- A drone's eight arms are tied by an octagonal ring. Two of its sides are split in the middle for assembly; this is half of such a side.
- Datum: the corner where the side's axis meets the next, with the split's middle 421 mm away.
- Corner end: a stub with a 70.4 mm bore reaches to 170 mm, and has room for the tube from 85 mm. It is drilled for 4 mm rivets at 102, 128 and 154 mm.
- Split end: butts on a 2 mm shim shared with its twin. A clamp for 70 mm tube grips the last 77 mm, with three M5 screws for each tube.
- Compression in flight: 10.5 kN. On the ground the arms' weight pulls the ring instead, with about 1 kN.
- Exposed to sun and rain; 80 a year.

The main load is plain compression, and both ends ask for 70 mm outside diameter. Drawn 6061-T6 tube, sawn square, needs no further shaping.

A 1 mm wall gives 217 mm2, so 10.5 kN makes 48 MPa, far below the alloy's yield of about 276 MPa. The tube weighs only 0.2 kg, so a carbon one would gain little.

It is 335 mm long: from 85 mm inside the stub to the shim's face. The 85 mm overlap gives 18,700 mm2 of glue, which carries the load at about 0.6 MPa in a 0.2 mm gap. Three 4.1 mm holes in line, 17, 43 and 69 mm from the end, take rivets that back up the glue.

The clamped end has no holes. Compression passes straight through the square-cut face into the shim, so in flight the clamp only keeps the tubes in line. On the ground it must hold about 1 kN of tension by friction: three M5 screws at 4 kN each squeeze the tube with 12 kN between two halves, which at a friction of 0.15 holds 3.6 kN. Paint is masked where glue or clamp must grip.

The model, in build123d:

```python
"""Ring half tube. Its corner end is at z = 0; the corner itself, here called the node, lies at z = -85."""

import math
from functools import cache
from build123d import *

ARMS = 8
NODE_R, RING_TUBE_D, RING_TUBE_WALL, SLEEVE_WALL, GLUE = 1100, 70, 1, 1.8, 0.2
TUBE_START = 85
STUB_RIVETS = (102, 128, 154)
RING_SHIM = (69.8, 56, 2)  # DIN 988; in each coupling the tubes butt on shims


def sin(a):
    return math.sin(math.radians(a))


X = Vector(1, 0, 0)
ARM_PITCH = 360 / ARMS
STUB_BORE, RING_SIDE = RING_TUBE_D + 2 * GLUE, 2 * NODE_R * sin(ARM_PITCH / 2)
TAP_DRILL = {3: 2.5, 4: 3.3, 5: 4.2, 6: 5, 8: 6.8, 10: 8.5}


def hole(at, along, d, depth, tap=False, blind=False):
    return {"at": Vector(at), "along": Vector(along).normalized(), "d": d, "depth": depth, "tap": tap, "blind": blind}


def drill(holes):
    """Takes the holes out of the part in hand; under a blind thread the pilot goes on for half a diameter."""
    cuts = [Solid.make_cylinder(h["d"] / 2, h["depth"], Plane(h["at"], z_dir=h["along"])) for h in holes]
    add(cuts, mode=Mode.SUBTRACT)
    pilots = [Solid.make_cylinder(TAP_DRILL[h["d"]] / 2, h["depth"] + h["d"] / 2, Plane(h["at"], z_dir=h["along"])) for h in holes if h["blind"]]
    if pilots:
        add(pilots, mode=Mode.SUBTRACT)


def tube(d, wall, start, end, holes=(), deep=None):
    """Round or, if it is given a depth along y, a box section."""
    with BuildPart() as part:
        with BuildSketch(Plane.XY.offset(start)):
            for less, mode in ((0, Mode.ADD), (2 * wall, Mode.SUBTRACT)):
                Rectangle(d - less, deep - less, mode=mode) if deep else Circle((d - less) / 2, mode=mode)
        extrude(amount=end - start)
        if holes:
            drill(holes)
    return part.part


STUB_D = STUB_BORE + 2 * SLEEVE_WALL


def stub_rivet_holes(node, along=1):
    """For the rivets that back up the glue, measured from a node at that height."""
    return [hole((STUB_D / 2, 0, node + along * z), -X, 4.1, 6) for z in STUB_RIVETS]


HALF_TUBE_HOLES = stub_rivet_holes(-TUBE_START)
HALF_TUBE_L = (RING_SIDE - RING_SHIM[2]) / 2 - TUBE_START


@cache
def make_ring_half_tube():
    return tube(RING_TUBE_D, RING_TUBE_WALL, 0, HALF_TUBE_L, HALF_TUBE_HOLES)


result = make_ring_half_tube()
```
